A glowing ring runs round a robot's body. It needs a hidden support for its LED strip and a dark edge above it. Datum: the body's axis, on the deck's top face.
- Deck: six M3 threads at radius 198, every 60° from 30° off the front.
- Light ring: acrylic, radius 222 to 225, 22.1 mm high, standing on the deck and glued along its top.
- LED strip: 10 mm wide, self-adhesive, facing outward, centred 12 mm up and at least 8 mm behind the acrylic, so that the dots blur.
- Its 3 mm lead comes from inside, at 90° from the front.
- Electrical boxes inside reach radius 186.
- The cover above begins 25.6 mm over the deck.
- The moulding press takes nothing over 420 mm across.
- Light load; ultraviolet from above. 500 a year.

At 450 mm across, this is too wide for the press, and at 500 a year a vacuum-forming tool is cheap. So the section is one that a sheet can take: a floor, a wall and a rim, like a shallow tray with its middle cut out.

ABS sheet 3 mm thick draws to about 2.7. The wall starts at radius 210 and leans out 3° to leave the tool. The LEDs on it end about 9 mm behind the acrylic. The rim runs out to radius 225 with its underside at 22.3 mm, which leaves 0.2 mm of glue over the ring. Its top lies at 25 mm, so the cover clears it by 0.6.

A router opens the floor to radius 191, outside the boxes, and trims the rim. The floor's remaining strip takes the six screws through 3.4 mm holes, and a 6 mm hole passes the lead. Dark paint makes the edge and shields the ABS.

The part in CadQuery (millimetres):

```python
"""Ring carrier."""

import math
import cadquery as cq

CLEAR = {3: 3.4, 4: 4.5, 5: 5.5, 6: 6.6}  # clearance holes
DRAWN = 2.7  # 3 mm sheet after a shallow forming
RING_H = 22.3
BASE_R = 225
STRIP_LEAD = (6, 12)  # diameter and height of the hole for the LED strip's lead
CARRIER_R, CARRIER_OPEN_R, CARRIER_SCREW_R, CARRIER_DRAFT = 210, 191, 198, 3
TUBES = 6


def sin(a):
    return math.sin(math.radians(a))


def cos(a):
    return math.cos(math.radians(a))


def tan(a):
    return math.tan(math.radians(a))


def polar(r, angle):
    """A place at that radius; the angle counts from the front toward +x."""
    return (r * sin(angle), -r * cos(angle))


TUBE_ANGLES = [k * 360 / TUBES for k in range(TUBES)]
RIB_ANGLES = [a + 180 / TUBES for a in TUBE_ANGLES]
CARRIER_BOLTS = [polar(CARRIER_SCREW_R, a) for a in RIB_ANGLES]


def carrier_form(grow):
    """The inside of the tray that carries the LED strip; its rim is the dark edge over the light ring."""
    low, rim, r = DRAWN - grow, RING_H + DRAWN - grow, CARRIER_R - DRAWN + grow
    return (
        cq.Workplane("XZ")
        .polyline([
            (0, low),
            (r + low * tan(CARRIER_DRAFT), low),
            (r + rim * tan(CARRIER_DRAFT), rim),
            (BASE_R + 15, rim),
            (BASE_R + 15, RING_H + 12),
            (0, RING_H + 12),
        ])
        .close()
        .revolve(360, (0, 0), (0, 1))
        .edges(cq.selectors.RadiusNthSelector(1))
        .fillet(5 - grow)
        .edges("<Z")
        .fillet(3 + grow)
    )


carrier = (
    carrier_form(DRAWN)
    .cut(carrier_form(0))
    .intersect(cq.Workplane("XY").circle(BASE_R).extrude(2 * RING_H, both=True))
    .cut(cq.Workplane("XY").circle(CARRIER_OPEN_R).extrude(5, both=True))
    .cut(cq.Workplane("XY").pushPoints(CARRIER_BOLTS).circle(CLEAR[3] / 2).extrude(5, both=True))
    .cut(
        cq.Workplane("YZ", origin=(CARRIER_R, 0, STRIP_LEAD[1]))
        .circle(STRIP_LEAD[0] / 2)
        .extrude(6, both=True)
    )
)

result = carrier
```
